Two hundred times a year this part joins a robot gripper's flat frame to a round adapter on the wrist. From the adapter's front face as datum, the adapter is 79.85 mm across, with eight evenly spaced radial M4 threads 5 mm behind the face, the first in the frame's plane, and a 3 mm pin standing 4 mm proud at 36.5 mm radius, 22.5° from the frame's plane, and the wrist's fixed housing begins 11.5 mm behind; the frame is 6 mm thick and 80 mm wide, starts 6.5 mm in front, and has four 3.4 mm holes 17 mm in front at 19 and 31 mm to each side of the axis. A 22 mm motor lies on the axis and ends 3 mm behind the datum, thin leads pass up to 22 mm out beside it, square to the frame, and load and gripper bend the joint with up to 12 N m about the frame's holes. The adapter's four M6 screw heads stand 1 mm proud of the datum, out to 30 mm radius, and the gripper's shells begin 25.5 mm in front of it.

One end is round and the other flat, so I turn the part from 6061-T6 bar and mill the flat end out of it. At this number that needs no tooling beyond a drill jig.

The round end is a cup, 80 mm inside and 93 mm outside, that slips over the adapter and stops 1 mm short of the wrist housing. Its 6.5 mm wall takes eight radial M4 screws in pockets 3 mm deep, and a blind hole for the pin lets the gripper on one way only. Inside 68 mm the cup's floor lies 1.5 mm deeper, clear of the adapter's screw heads.

In front, four cheeks grip the frame's tail in a 6.05 mm slot. Each is 11 mm thick, with clearance holes on one side and threads on the other, so no nuts are needed. In the frame's plane 12 N m puts about 140 N on each outer screw.

A 24 mm bore clears the motor, and a cross slot of 54 × 14 mm lets the leads past it. The part is tumbled, and painted on the outside only. The slot, the cup's inside, the pin's hole, the screws' seats and the threads are masked, as 0.03 mm of paint on each cheek would already fill the slot's 0.05 mm of play.

CAD program (FreeCAD, mm):

```python
"""Gripper bracket. z = 0 lies 11 mm behind the adapter's front face, z points forward to the gripper, and the frame lies in the XZ plane."""

import math
import FreeCAD as App
import Part
from FreeCAD import Vector

SEAM = 1  # gap to the wrist housing; z = 0 is its middle
LEAD_IN = 0.5
CLEAR = {2: 2.4, 2.5: 2.9, 3: 3.4, 4: 4.5, 6: 6.6}
DOWEL = 3
ADAPTER_D = 80
ADAPTER_TOP = 11
SIDE_SCREW_Z = 6
SIDE_SCREWS = 8
SIDE_POCKET = 8
SIDE_POCKET_DEPTH = 3
KEY_PIN_AT, KEY_PIN_DEPTH = (36.5, 22.5), 4  # radius and angle of the pin by which the gripper fits one way only
BRACKET_D, BRACKET_FLOOR, BRACKET_TOP, BLOCK_HALF, BLOCK_TOP, BLOCK_BORE, BLOCK_GAP, BLOCK_WAY = 93, 12.5, 17.5, 14, 36, 24, 14, 54
TAIL_SCREWS, TAIL_Z = (-31, -19, 19, 31), 28
FRAME_HALF = 3


def polar(radius, angle, z=0):
    return Vector(radius * math.cos(math.radians(angle)), radius * math.sin(math.radians(angle)), z)


def turned(profile):
    """The solid of a closed (radius, z) profile."""
    points = [Vector(r, 0, z) for r, z in profile]
    face = Part.Face(Part.makePolygon(points + points[:1]))
    return face.revolve(Vector(0, 0, 0), Vector(0, 0, 1), 360)


def drilled(diameter, depth):
    """A blind hole down from z = 0 that ends in the drill's point."""
    return turned([(0, 0), (0, -depth - 0.3 * diameter), (diameter / 2, -depth), (diameter / 2, 0)])


def side_bores(diameter, depth):
    """Radial bores from just outside the bracket to a depth below its rim."""
    bores = []
    for k in range(SIDE_SCREWS):
        angle = k * 360 / SIDE_SCREWS
        start = polar(BRACKET_D / 2 - depth, angle, SIDE_SCREW_Z)
        bores.append(Part.makeCylinder(diameter / 2, depth + 1, start, polar(1, angle)))
    return bores


def tail_bores(diameter, y):
    return [Part.makeCylinder(diameter / 2, BLOCK_HALF, Vector(x, y, TAIL_Z), Vector(0, 1, 0)) for x in TAIL_SCREWS]


def bracket_profile():
    bore, rim, low = ADAPTER_D / 2, BRACKET_D / 2, SEAM / 2
    return [(BLOCK_BORE / 2, BRACKET_FLOOR), (bore - 6, BRACKET_FLOOR), (bore - 6, ADAPTER_TOP), (bore, ADAPTER_TOP),
            (bore, low + LEAD_IN), (bore + LEAD_IN, low), (rim - LEAD_IN, low), (rim, low + LEAD_IN),
            (rim, BLOCK_TOP - LEAD_IN), (rim - LEAD_IN, BLOCK_TOP), (BLOCK_BORE / 2, BLOCK_TOP)]


def slot(length, width, height):
    """A round-ended slot along y that stands on z = 0."""
    r = width / 2
    y = length / 2 - r
    edges = [
        Part.LineSegment(Vector(r, -y, 0), Vector(r, y, 0)).toShape(),
        Part.Arc(Vector(r, y, 0), Vector(0, y + r, 0), Vector(-r, y, 0)).toShape(),
        Part.LineSegment(Vector(-r, y, 0), Vector(-r, -y, 0)).toShape(),
        Part.Arc(Vector(-r, -y, 0), Vector(0, -y - r, 0), Vector(r, -y, 0)).toShape(),
    ]
    return Part.Face(Part.Wire(edges)).extrude(Vector(0, 0, height))


bracket = turned(bracket_profile())

# four cheeks stay, which hold the frame's tail
frame_gap = 2 * FRAME_HALF + 0.05
side = BRACKET_D - BLOCK_HALF
bracket = bracket.cut([
    Part.makeBox(2 * BRACKET_D, side, BLOCK_TOP, Vector(-BRACKET_D, BLOCK_HALF, BRACKET_TOP)),
    Part.makeBox(2 * BRACKET_D, side, BLOCK_TOP, Vector(-BRACKET_D, -BRACKET_D, BRACKET_TOP)),
    Part.makeBox(2 * BRACKET_D, frame_gap, BLOCK_TOP, Vector(-BRACKET_D, -frame_gap / 2, BRACKET_TOP)),
])
bracket = bracket.cut(slot(BLOCK_WAY, BLOCK_GAP, 2 * BLOCK_TOP))

bracket = bracket.cut(side_bores(CLEAR[4], 8))
bracket = bracket.cut(side_bores(SIDE_POCKET, SIDE_POCKET_DEPTH))
bracket = bracket.cut(tail_bores(CLEAR[3], -BLOCK_HALF) + tail_bores(3, 0))

key_pin = drilled(DOWEL + 0.03, KEY_PIN_DEPTH + 0.8)
key_pin.Placement = App.Placement(polar(*KEY_PIN_AT, ADAPTER_TOP), App.Rotation(Vector(1, 0, 0), 180))
bracket = bracket.cut(key_pin)

result = bracket
Part.show(result)
```
